Design the replaceable tip of a gripper finger, the block that carries the rubber gripping pad.

It bolts to a flat seat, 20 mm wide, on the finger. Heights are measured down from the pin axis, which lies in the plane of the seat. The seat ends at 31 mm. Two M3 countersunk screws come through it from behind at 15 and 25 mm, on the centre line, and stand out 5.5 mm. A boss of 6 mm radius surrounds the pin. A 3 mm fillet joins it to the seat and runs out 8.5 mm below the pin.

The pad is 2 mm sheet, glued on. It must grip down to at least 37 mm, and its face may stand up to 10 mm from the seat. Jaw force is up to 160 N, anywhere on the pad. Under load the play in the finger's pins lets the end of the tip yield by about 0.3 mm, and the two pads should be parallel then. Customers change tips themselves. 400 a year.

The tip is a plain block, so I mill it from 6061-T6: light, easy for a customer to copy in another shape, and strong enough.

It starts 7 mm below the pin, 1 mm clear of the boss, and ends at 41.5 mm, which gives a gripping face of 34.5 × 20 mm. The thickness is 6 mm at the top and 6.3 mm at the end. That 0.3 mm makes the pad lean in when free and lie parallel once the load has taken up the play. With the pad, the face stands about 8 mm from the seat.

Jaw force over the seat presses the block home; at the very end it pries about the seat's edge and pulls the screws with about 100 N. Both M3 holes are tapped right through, and the 5.5 mm of screw stays inside the block. Below the seat 10.5 mm overhangs: 160 × 10.5 = 1,680 N·mm on about 130 mm³ is 13 MPa. The back edge is chamfered by 2 mm at the top, so the block meets the seat from 9 mm down and clears the fillet under the boss; a copy in another shape needs this chamfer too. At the end the back edge is rounded.

The part in FreeCAD (millimetres):

```python
"""Fingertip."""

import math

import FreeCAD as App
import Part
from FreeCAD import Vector

TIP_W = 20
TIP_T = 6
TOE_IN = 0.3  # each pad leans in by this at its tip, and lies parallel once the load has taken up the pins' play
TIP_FROM = -7
TIP_TO = -41.5
TIP_SCREWS = (-15, -25)


def outline():
    """The side profile, with one corner chamfered and one rounded."""
    size = 2
    start = Vector(-size, TIP_TO, 0)
    middle = Vector(-size + size * math.sin(math.pi / 4), TIP_TO + size - size * math.cos(math.pi / 4), 0)
    end = Vector(0, TIP_TO + size, 0)
    sides = Part.makePolygon([
        end,
        Vector(0, TIP_FROM - size, 0),
        Vector(-size, TIP_FROM, 0),
        Vector(-TIP_T, TIP_FROM, 0),
        Vector(-TIP_T - TOE_IN, TIP_TO, 0),
        start,
    ])
    corner = Part.Arc(start, middle, end).toShape()
    return Part.Face(Part.Wire(sides.Edges + [corner]))


def fingertip_holes():
    """Through holes for the M3 tip screws. Threads are plain."""
    depth = TIP_T + TOE_IN
    return [Part.makeCylinder(3 / 2, depth + 1, Vector(-depth, y, TIP_W / 2), Vector(1, 0, 0)) for y in TIP_SCREWS]


def make_fingertip():
    p = outline().extrude(Vector(0, 0, TIP_W))
    return p.cut(fingertip_holes())


result = make_fingertip()
Part.show(result)
```
